The cradle hangs a pan servo under the deck of a small camera vehicle and anchors the turret's leads.

- Datum: pan axis, at the upper face of the servo's ears; x forward, z up; mm.
- Servo, fitted from below: case 22.8 x 12.2, its middle at x = -5.3; ears 32.3 long with holes 27.8 apart, for 2 mm tapping screws.
- Two deck posts, 8 in diameter, end at z = 4.8, at (-13, ±20). Each has a pilot 5.6 x 1.5 and takes a 2.9 screw.
- The turning hub above starts at z = 10.5.
- Two flat three-core leads, up to 3.4 wide, come from the front, one on each side of the servo. A pull on them must not reach their plugs.
- Servo torque at stall: 0.18 N m, passed on by one tip of its horn, 10.2 from the axis. The servo carries no turret weight.
- 10 a year.

As one horn tip does the driving, the servo is pushed back at stall with 0.18 / 0.0102 = 18 N, which the two posts share. A flat PETG plate that fills the 4.8 mm up to the posts is therefore enough. A crossbar 11 mm wide reaches out to them.

The opening is 23.3 x 12.7 mm, 0.25 mm clear of the case all round, and the ears screw into 1.7 mm holes. One post's pilot sits in a round socket, the other in a slot 0.6 mm longer, so an error in their spacing cannot jam the plate.

Three pins on each side, 3.6 mm thick and 6 mm long, make each lead weave. Their widened ends keep it on. Friction alone does not hold it: the lead bends round the pins by about 120° (2.1 rad) in all, so at a friction coefficient of 0.3 a pull is only divided by e^(0.3 x 2.1) = 1.9, and about half of it reaches the plug. A cable tie 2.5 mm wide therefore clamps each lead to its rear pin. It fits in the 4.7 mm between the plate and the widened end, and is drawn tight before the deck is closed.

The plate is printed with the pins up. The sockets then open toward the bed, so their floors close in at 45° to the screw hole and need no support.

The model, in build123d:

```python
"""Servo cradle."""

from build123d import *

SLIP = 0.15  # a side, where one print is pushed into another
LEAD_IN = 0.4
TINY = (2.0, 1.7, 2.3, 4.4)
LARGE = (2.9, 2.5, 3.3, 6.4)
PEG_SLOT = 0.6  # the second of two pegs stands in a slot, so much longer than wide
POSTS, POST_D, POST_PILOT = [(-13, -20), (-13, 20)], 8, (5.6, 1.5)  # from the pan axis
SERVO_L = 22.8
SERVO_W = 12.2
SERVO_AX = 6.1
SERVO_EARS = 32.3
SERVO_HOLES = 27.8
SERVO_MID = SERVO_AX - SERVO_L / 2
CRADLE_T = 4.8
RELIEF_PINS, RELIEF_D, RELIEF_H = [(-5.5, 10.6), (-13.5, 11.5), (-21.3, 10.6)], 3.6, 6  # on each side
LOW = (Align.CENTER, Align.CENTER, Align.MIN)
CUT = Mode.SUBTRACT
UP = (0, 0, 1)
DOWN = (0, 0, -1)


def both(size):
    return -size / 2, size / 2


def rod(d, at, way, length, mode=Mode.ADD, end=None):
    """A cylinder, or a cone to the diameter end, from a point along a direction."""
    with Locations(Plane(at, z_dir=way)):
        if end:
            Cone(d / 2, end / 2, length, align=LOW, mode=mode)
        else:
            Cylinder(d / 2, length, align=LOW, mode=mode)


def peg_holes(d, pegs, z, way, depth, neck=None):
    """For two pegs: a round hole, and a slot that points at it, each with a lead-in. With neck, their floors narrow to that width at 45 degrees."""
    for at, longer in zip(pegs, (0, PEG_SLOT)):
        mouth = Plane((*at, z), x_dir=Vector(pegs[1]) - Vector(pegs[0]), z_dir=way)
        stages = [(0, d, depth, 0), (0, d + 2 * LEAD_IN, LEAD_IN, 45)] + ([(depth, d, (d - neck) / 2, 45)] if neck else [])
        for start, wide, deep, taper in stages:
            with BuildSketch(mouth.offset(start), mode=Mode.PRIVATE) as hole:
                if longer:
                    SlotCenterToCenter(longer, wide)
                else:
                    Circle(wide / 2)
            extrude(hole.sketch, amount=deep, dir=way, taper=taper, mode=CUT)


# the pan servo comes from below, and its ears bear on z = 0
with BuildPart() as cradle:
    with BuildSketch():
        with Locations((SERVO_MID, 0)):
            RectangleRounded(SERVO_EARS + 5, 30, 4)
        with Locations((POSTS[0][0], 0)):
            SlotCenterToCenter(2 * POSTS[1][1], POST_D + 3, rotation=90)
        with Locations((SERVO_MID, 0)):
            Rectangle(SERVO_L + 0.5, SERVO_W + 0.5, mode=CUT)
        with Locations(POSTS[0]):
            Circle(LARGE[2] / 2, mode=CUT)
        with Locations(POSTS[1]):
            SlotCenterToCenter(PEG_SLOT, LARGE[2], rotation=90, mode=CUT)
    extrude(amount=CRADLE_T)
    # sockets for the pilots of the deck's posts
    peg_holes(POST_PILOT[0] + 2 * SLIP, POSTS, CRADLE_T, DOWN, POST_PILOT[1] + SLIP, neck=LARGE[2])
    for x in both(SERVO_HOLES):
        rod(TINY[1], (SERVO_MID + x, 0, 0), UP, CRADLE_T, CUT)
    # the turret's leads weave through three pins on each side; a cable tie round lead and rear pin keeps their pull off the plugs
    for x, y in RELIEF_PINS:
        for s in (-1, 1):
            rod(RELIEF_D, (x, s * y, 0), DOWN, RELIEF_H)
            rod(RELIEF_D + 1.2, (x, s * y, -RELIEF_H), UP, 0.6)
            rod(RELIEF_D + 1.2, (x, s * y, 0.6 - RELIEF_H), UP, 0.7, end=RELIEF_D)

result = cradle.part
```
